Floor of a driverless forklift's chassis; everything else stands on it. x from the centreline, y from the rear bumper, in mm.

- Underside 50 above the floor.
- Two front legs, 70 wide, centred on x ±505, enter from the front back to y 1278. Each is pushed up with as much as 45 kN at y 1960.
- Drive unit sweeps a 390 circle here, about (0, 314); castors sweep 265 circles about (±497, 470).
- Guide roller pins, 25 diameter, pressed in at (±662.5, 205) and (±662.5, 1500).
- Mast feet: M20 at (±444, 1495) and (±444, 1595).
- Battery rails: M16 at (±330, 950) and (±330, 1225).
- Ballast: M12 from below at x ±416 and ±546, y 220, flush.
- Safety scanners at (±567, 60) and (±677, 1375), to be shielded from below, and a fifth on a block at (0, 1585). Each is held by two M6, 50 apart and 52 behind its centre.
- Height encoder: M6 at (-183, 1540) and (-87, 1540). Mast switch: M6 at (±30, 1348).
- Bumper lugs: M12 at (±411, 109.6) and (±453, 109.6).
- Rear posts: 76 tube, welded on round 30 holes at (±332, 119).
- Side walls' outer faces at x ±675; bumper's inner arc has radius 1945 about (0, 1960), and its inner corners 195.
- 120 a year.

One flat plate can locate all these neighbours, so I laser cut it from 20 mm S355 and drill it in a jig. The guide pins measure 25.04 mm, so their holes are reamed to 25 H7. That thickness gives the M20 mast bolts one diameter of thread, and sinks the M12 ballast heads flush.

The legs sit in open slots, so their lower edges run through without a step. Slots of 70 mm would leave the legs no gap, yet plate of that thickness can be rolled almost 2 mm over. So the slots are 72 mm wide, and a leg of 70 mm is centred with 1 mm on each side before it is welded. A plate that stopped square across a loaded leg would leave a hard spot at its end. It therefore runs on along both sides of each leg as 44 mm strips, which taper to 3 mm over 125 mm.

The wells are 510 and 280 mm, which clears the drive unit and the castors all round. Round ears of 76 mm keep metal all round the guide pins, which stand close to the plate's edge. Other ears reach 4 mm past the front of the scanners' feet, lie flush with their sides, and take the knocks. The rear ears have 6 mm radii at their roots, and long edges are broken by 0.3 mm.

The model, in build123d:

```python
"""Base plate. Here z starts at its underside, 50 above the floor."""

import functools
import math
from build123d import *

WIDTH = 1450  # over the guide rollers
CLEARANCE = 50  # to the floor
LOAD_AXLE_Y = 1960  # also the turning radius: the rear is an arc about this axle
WHEELBASE = 1646
DRIVE_Y = LOAD_AXLE_Y - WHEELBASE
SIDES = (-1, 1)
PASS = {3: 3.4, 4: 4.5, 5: 5.5, 6: 6.6, 8: 9, 10: 11, 12: 13.5, 16: 17.5, 20: 22}  # ISO 273 clearance holes
EDGE_BREAK = 0.3  # chamfer on the cut edges that a hand can meet
BREAK_FROM = 18  # shorter edges go without it
RELIEF = 6  # radius at the roots of the rear ears


def outline(*corners):
    """A closed outline through (u, v), or (u, v, size): a corner radius, or a chamfer if the size is negative."""
    with BuildSketch() as sketch:
        Polygon(*[c[:2] for c in corners], align=None)
        for u, v, size in (c for c in corners if len(c) == 3 and c[2]):
            (fillet if size > 0 else chamfer)(sketch.vertices().sort_by_distance((u, v, 0))[0], abs(size))
    face = sketch.sketch.face()
    return face if face.normal_at().Z > 0 else -face


def both_ways(*half):
    """An outline that is symmetric about u = 0, from its right half."""
    return outline(*half, *[(-c[0], *c[1:]) for c in reversed(half) if c[0]])


def oblong(u0, u1, v0, v1, radius=0):
    return outline((u0, v0, radius), (u1, v0, radius), (u1, v1, radius), (u0, v1, radius))


def grid(us, vs):
    return [(u, v) for u in us for v in vs]


def pair(u, centre=0):
    return (centre - u, centre + u)


def discs(diameter, *centres):
    return [Face(Wire.make_circle(diameter / 2, Plane((u, v, 0)))) for u, v in centres or [(0, 0)]]


def spun(*section):
    """A solid of revolution about z, from the (radius, z) corners of its section."""
    return Solid.revolve(Plane.XZ * outline(*section), 360, Axis.Z)


def copies(shape, places):
    return [shape.moved(place) for place in places]


def countersunk(places, size, depth):
    """Through holes for ISO 10642 screws."""
    head, hole = 1.12 * size, PASS[size] / 2
    return copies(spun((0, 0), (head, 0), (hole, hole - head), (hole, -depth), (0, -depth)), places)


def creases(solid, outside, keep):
    """The sharp outside or inside edges of a solid whose middles pass the test."""
    beside = {}
    for face in solid.faces():
        for edge in face.edges():
            beside.setdefault(edge, []).append((face, edge))
    found = []
    for (one, edge), (other, _) in (faces for faces in beside.values() if len(faces) == 2 and keep(faces[0][1] @ 0.5)):
        turn = one.normal_at(edge @ 0.5).cross(other.normal_at(edge @ 0.5)).dot(edge % 0.5)
        if abs(turn) > 0.15 and (turn > 0) == outside:
            found.append(edge)
    return found


def edges_broken(as_cut, holes=True):
    """The last feature of a piece that lies open to the hand and is too large to be tumbled: a chamfer along its cut edges."""

    @functools.wraps(as_cut)
    def make():
        with BuildPart() as piece:
            add(as_cut())
            sunk = piece.faces().filter_by(GeomType.CONE).edges()
            sharp = [edge for edge in creases(piece.part, True, lambda p: True) if edge.length > BREAK_FROM and edge not in sunk]
            chamfer([edge for edge in sharp if holes or not edge.is_closed], EDGE_BREAK)
        return piece.part

    return make


PANEL_END = 280  # where the side frames begin


def rear_y(x, radius):
    """How far forward an arc about the load axle lies at x."""
    return LOAD_AXLE_Y - math.sqrt(radius**2 - x**2)


def inset(shape, wall):
    face = Face(shape.outer_wire().offset_2d(-wall, Kind.INTERSECTION)) if wall else shape
    return face if face.normal_at().Z > 0 else -face


def plan(radius, half, corner, end, draft=0, flat=0):
    """The body seen from above: the rear arc, two round corners (after a flat, in rolled plate), and the sides up to y = end."""
    x, slope = half - corner, math.radians(draft)
    ray = math.asin(x / math.hypot(radius - corner, flat)) - math.atan2(flat, radius - corner)
    arc = (radius * math.sin(ray), LOAD_AXLE_Y - radius * math.cos(ray))
    turn = (arc[0] + flat * math.cos(ray), arc[1] + flat * math.sin(ray))
    side = (x + corner * math.cos(slope), turn[1] + corner * (math.cos(ray) - math.sin(slope)))
    tip = (side[0] + 200 * math.tan(slope), side[1] + 200)
    with BuildSketch() as sketch:
        with BuildLine():
            ThreePointArc((-arc[0], arc[1]), (0, LOAD_AXLE_Y - radius), arc)
            for way in SIDES:
                at = lambda p: (way * p[0], p[1])
                if flat:
                    Line(at(arc), at(turn))
                RadiusArc(at(turn), at(side), -way * corner)
                Line(at(side), at(tip))
            Line((-tip[0], tip[1]), tip)
        make_face()
        add(oblong(-WIDTH, WIDTH, -100, end), mode=Mode.INTERSECT)
    return inset(sketch.sketch.face(), 0)


BASE_T = 20
FLOOR = CLEARANCE + BASE_T  # top of the base plate
BASE_END = 1635
SIDE_X = 663
SIDE_T = 12
SIDE_OUT = SIDE_X + SIDE_T
LEG_X = 470
LEG_T = 70
LEG_SLOT = 72  # the legs' plate can be rolled almost 2 over
LEG_END = 2145
RUN_OUT = (45, 125, 4, 40)  # the base plate tapers away along both sides of a leg, to where that bears 70 MPa: wide, long, toe, radius; wide and toe count from the side of a 70 mm leg
BULKHEAD_T, BAY = 8, (905, 1270)  # the battery stands between the two bulkheads
FRONT_WALL = BAY[1] + BULKHEAD_T
TOWER_END = 1540
GUIDE_D = 125
GUIDE_Y = (205, 1500)
PIN_D = 25
GUIDE_X = (WIDTH - GUIDE_D) / 2
WHEEL_WELL = 510
CASTOR_AT = (497, 470)
CASTOR_WELL = 280
POST_AT = (332, 119)
BALLAST_AT = (481, 220)
BALLAST_HOLES = 130
BALLAST_BOLTS = [(s * x, BALLAST_AT[1]) for s in SIDES for x in pair(BALLAST_HOLES / 2, BALLAST_AT[0])]
BED_BOLT_X = 330
BED_BOLT_IN = 45
BED_BOLTS = grid(pair(BED_BOLT_X), (BAY[0] + BED_BOLT_IN, BAY[1] - BED_BOLT_IN))
BUMPER_CORNER = 210
BUMPER_T = 15
BUMPER_FLAT = 18
LUG_X = 432
LUG_BOLTS = [(x, rear_y(LUG_X, LOAD_AXLE_Y - BUMPER_T) + 46) for x in pair(21, LUG_X)]
SCANNER_HALF, SCANNER_HOLES, SCANNER_RISE = 39, grid(pair(25), (52,)), 40
REAR_SCANNER, SIDE_SCANNER, FRONT_SCANNER_Y = (567, 60), (SIDE_OUT + 2, 1375), 1585
SCANNER_SEATS = ([Pos(s * REAR_SCANNER[0], REAR_SCANNER[1], FLOOR) for s in SIDES] + [Pos(s * SIDE_SCANNER[0], SIDE_SCANNER[1], FLOOR) * Rot(0, 0, s * 90) for s in SIDES]
                 + [Pos(0, FRONT_SCANNER_Y, FLOOR) * Rot(0, 0, 180)])
SCANNERS = SCANNER_SEATS[:4] + [SCANNER_SEATS[4] * Pos(0, 0, SCANNER_RISE)]
SCANNER_SCREWS = [place * Pos(*hole) for place in SCANNERS for hole in SCANNER_HOLES]
REEL_AT = (-135, 1540)
REEL_HOLES = 96
MAST_SWITCH_AT = (0, 1348)
MAST_SWITCH_HOLES = 60
MAST_SWITCH_SCREWS = grid(pair(MAST_SWITCH_HOLES / 2, MAST_SWITCH_AT[0]), MAST_SWITCH_AT[1:])
MAST_FOOT_BOLTS = grid(pair(444), (1495, 1595))
TRACK = 2 * LEG_X + LEG_T


def flat(points):
    return [(p.position.X, p.position.Y) for p in points]


def scanner_seat(rim):
    """The outline of a scanner's foot, made longer by the rim at front and back; the sides stay flush."""
    return oblong(*pair(SCANNER_HALF + 1), -SCANNER_HALF - rim, SCANNER_HOLES[0][1] + 11 + rim, 8)


@edges_broken
def make_base_plate():
    inside, (wide, long, toe, radius) = LOAD_AXLE_Y - BUMPER_T - 1, RUN_OUT
    edge = LEG_T / 2 + wide
    tongue = both_ways((edge + radius, TOWER_END), (edge + radius, BASE_END), (edge, BASE_END, radius), (LEG_T / 2 + toe, BASE_END + long))
    with BuildPart() as base:
        with BuildSketch():
            add(plan(inside, SIDE_OUT - 1, BUMPER_CORNER - BUMPER_T - 1, PANEL_END + 20, flat=BUMPER_FLAT))
            add(oblong(-SIDE_OUT, SIDE_OUT, PANEL_END, BASE_END))
            add([Pos(x, 0) * tongue for x in pair(TRACK / 2)])
            add(discs(76, *grid(pair(GUIDE_X), GUIDE_Y)))  # ears for the guide rollers
            add([Pos(0, 0, -FLOOR) * seat * scanner_seat(4) for seat in SCANNER_SEATS[:4]])  # ears that carry and shield the scanners
            add(discs(WHEEL_WELL, (0, DRIVE_Y)) + discs(CASTOR_WELL, *grid(pair(CASTOR_AT[0]), CASTOR_AT[1:])), mode=Mode.SUBTRACT)
            add(discs(PIN_D, *grid(pair(GUIDE_X), GUIDE_Y)) + discs(30, *grid(pair(POST_AT[0]), POST_AT[1:])), mode=Mode.SUBTRACT)
            add([oblong(*pair(LEG_SLOT / 2, x), FRONT_WALL, LEG_END) for x in pair(TRACK / 2)], mode=Mode.SUBTRACT)  # slots for the legs
            add(discs(20, *MAST_FOOT_BOLTS) + discs(16, *BED_BOLTS) + discs(12, *LUG_BOLTS, *[(-x, y) for x, y in LUG_BOLTS]), mode=Mode.SUBTRACT)
            add(discs(6, *flat(SCANNER_SCREWS), *grid(pair(REEL_HOLES / 2, REEL_AT[0]), REEL_AT[1:]), *MAST_SWITCH_SCREWS), mode=Mode.SUBTRACT)
        extrude(amount=BASE_T)
        fillet(creases(base.part, False, lambda p: p.Y < PANEL_END - 1), RELIEF)  # roots of the rear ears
        add(countersunk([Pos(x, y) * Rot(180, 0, 0) for x, y in BALLAST_BOLTS], 12, BASE_T), mode=Mode.SUBTRACT)
    return base.part


result = make_base_plate()
```
